Four of these go on each bicycle, 120,000 a year. Each carries one brake pad out from a stirrup's leg to the inner face of the wheel rim.

Take the leg's axis as datum. The leg is 8 mm round and threaded, with a flat 3.2 mm from its axis on the side away from the wheel. An M8 nut, 13 mm across flats, clamps your part from each side. The pad's centre lies 22 mm from the leg toward the wheel. The pad is 40 mm long, along the rim, and 7 mm wide; it sits in a folded steel holder with two 3 mm rivets, 24 mm apart.

At full braking the pad presses with 385 N along the leg and is dragged along the rim with 190 N. It must not swing round the leg. Water and rim dust reach it constantly.

In use this is a short cantilever. From the nut's edge to the pad's centre is 22 − 6.5 = 15.5 mm, so 385 N bends the arm with 6.0 N·m. An arm 16 mm wide and 4 mm thick sees 140 MPa there. I use C45, tempered, because the drag also twists the shoe on the leg with 190 × 22 = 4.2 N·m, and a small flat has to resist that.

The hole is therefore D-shaped: 8.3 mm round with a flat 3.35 mm from the centre, which leaves 0.15 mm to slide it on. The two nuts set its height and hold it.

At the other end the arm spreads into a 40 x 9.5 mm platform under the holder, with two rivet holes. Radii of 6 mm lead from arm to platform.

Everything lies in one flat plate, so strip is pierced and blanked, the rivet holes are drilled, and the part is zinc plated.

CAD program (CadQuery, mm):

```python
"""Brake shoe."""

import math

import cadquery as cq

STIRRUP_D = 8
STIRRUP_Y = 32
SHOE_T = 4
SHOE_EYE_R = 8
PAD_L = 40
PAD_W = 7
PAD_Y = 10
PAD_RIVET = 3
PAD_RIVET_GAP = 24
LEG_FLAT = 3.2

reach = STIRRUP_Y - PAD_Y
eye_r = STIRRUP_D / 2 + 0.15
eye_flat = LEG_FLAT + 0.15
eye_x = math.sqrt(eye_r**2 - eye_flat**2)

stem = (
    cq.Workplane("XY")
    .center(0, -reach / 2)
    .rect(2 * SHOE_EYE_R, reach)
    .extrude(SHOE_T)
)
eye = cq.Workplane("XY").circle(SHOE_EYE_R).extrude(SHOE_T)
plate = (
    cq.Workplane("XY")
    .center(0, -reach)
    .rect(PAD_L, PAD_W + 2.5)
    .extrude(SHOE_T)
    .edges("|Z")
    .fillet(2)
    .union(stem)
    .union(eye)
)
plate = (
    plate.edges("|Z")
    .filter(lambda e: abs(abs(e.Center().x) - SHOE_EYE_R) < 0.01 and e.Center().y < -1)
    .fillet(6)
)

stirrup_hole = (
    cq.Workplane("XY")
    .moveTo(-eye_x, eye_flat)
    .threePointArc((0, -eye_r), (eye_x, eye_flat))
    .close()
    .extrude(SHOE_T)
)
rivet_holes = (
    cq.Workplane("XY")
    .pushPoints([(-PAD_RIVET_GAP / 2, -reach), (PAD_RIVET_GAP / 2, -reach)])
    .circle(PAD_RIVET / 2 + 0.05)
    .extrude(SHOE_T)
)

result = plate.cut(stirrup_hole).cut(rivet_holes)
```
